- Job: carries a welding robot between the floor plate and the top plate of its pedestal.
- The plates' facing sides are 434.3 mm apart. Both have a central hole of 160 mm.
- Four anchor bolts stand on a radius of 142 mm. Above each, the top plate has a 48 mm access hole, and a 30 mm socket comes straight down.
- Four upright ribs, 8 mm thick, meet the column midway between the anchors.
- Load: 9 kN m of tilt in a crash, from any side. In work the tilt changes by about 400 N m, and the robot's tip, 2 m out, should move less than 0.1 mm from this part's bending.
- Indoors, painted with the pedestal.
- 300 a year.

Tilt comes from any side, so a round tube suits, and the anchors limit its size. The access holes begin at 142 − 24 = 118 mm from the centre. A tube of 220 mm leaves 8 mm there for the weld and clears the socket.

With a 10 mm wall the section modulus is 331,000 mm³, so 9 kN m gives 27 MPa. Stiffness matters more: 400 N m over 434 mm tilts the top by 0.023 mrad, about 0.05 mm at 2 m.

S235 welds readily to plates and ribs. The piece is stock tube, 219.1 x 10 mm, sawn square to 434.3 mm. The model rounds its diameter up to 220 mm; the stress and tilt above hold for either, and the ribs' welds bridge the 0.45 mm a side. It has no holes or steps, because everything joins it by welding. Its 200 mm bore leaves a 20 mm ledge of plate inside, round each 160 mm hole.

The model, in build123d:

```python
"""Column."""

import math
from build123d import *

PEDESTAL_H = 484
PLATE_T = 25
TOP_T = 24.7
COLUMN_D = 220
COLUMN_WALL = 10
WAYS = {"+X": Vector(1, 0, 0), "-X": Vector(-1, 0, 0), "+Y": Vector(0, 1, 0), "-Y": Vector(0, -1, 0), "+Z": Vector(0, 0, 1), "-Z": Vector(0, 0, -1)}


def across(way, level):
    """The sketch plane square to a way. Its two coordinates are the other two axes, in order: y z, x z or x y."""
    return {"X": Plane.YZ.offset(level), "Y": Plane.XZ.offset(-level), "Z": Plane.XY.offset(level)}[way[1]]


def spot(way, level, at=(0, 0), turn=0):
    """A place on that plane, with z along the way."""
    plane = across(way, level)
    return Plane(plane.from_local_coords(at), x_dir=plane.x_dir, z_dir=WAYS[way]).location * Rot(0, 0, turn)


def rod(d, axis, start, end, at=(0, 0), mode=Mode.ADD, draft=0):
    way = ("+" if end > start else "-") + axis
    taper = 2 * abs(end - start) * math.tan(math.radians(draft))
    return spin([(0, 0), (d / 2, 0), ((d - taper) / 2, abs(end - start)), (0, abs(end - start))], spot(way, start, at), mode)


def spin(profile, place=Location(), mode=Mode.ADD):
    """Revolves a profile of (radius, height) about the z axis of a place."""
    points = [p for p, q in zip(profile, [*profile[1:], profile[0]]) if math.dist(p, q) > 1e-6]
    face = Face(Wire.make_polygon([(r, 0, z) for r, z in points]))
    return revolve(place * face, Axis(place.position, Plane(place).z_dir), mode=mode)


COLUMN_H = PEDESTAL_H - PLATE_T - TOP_T

with BuildPart() as part:
    rod(COLUMN_D, "Z", 0, COLUMN_H)
    rod(COLUMN_D - 2 * COLUMN_WALL, "Z", 0, COLUMN_H, mode=Mode.SUBTRACT)

result = part.part
```
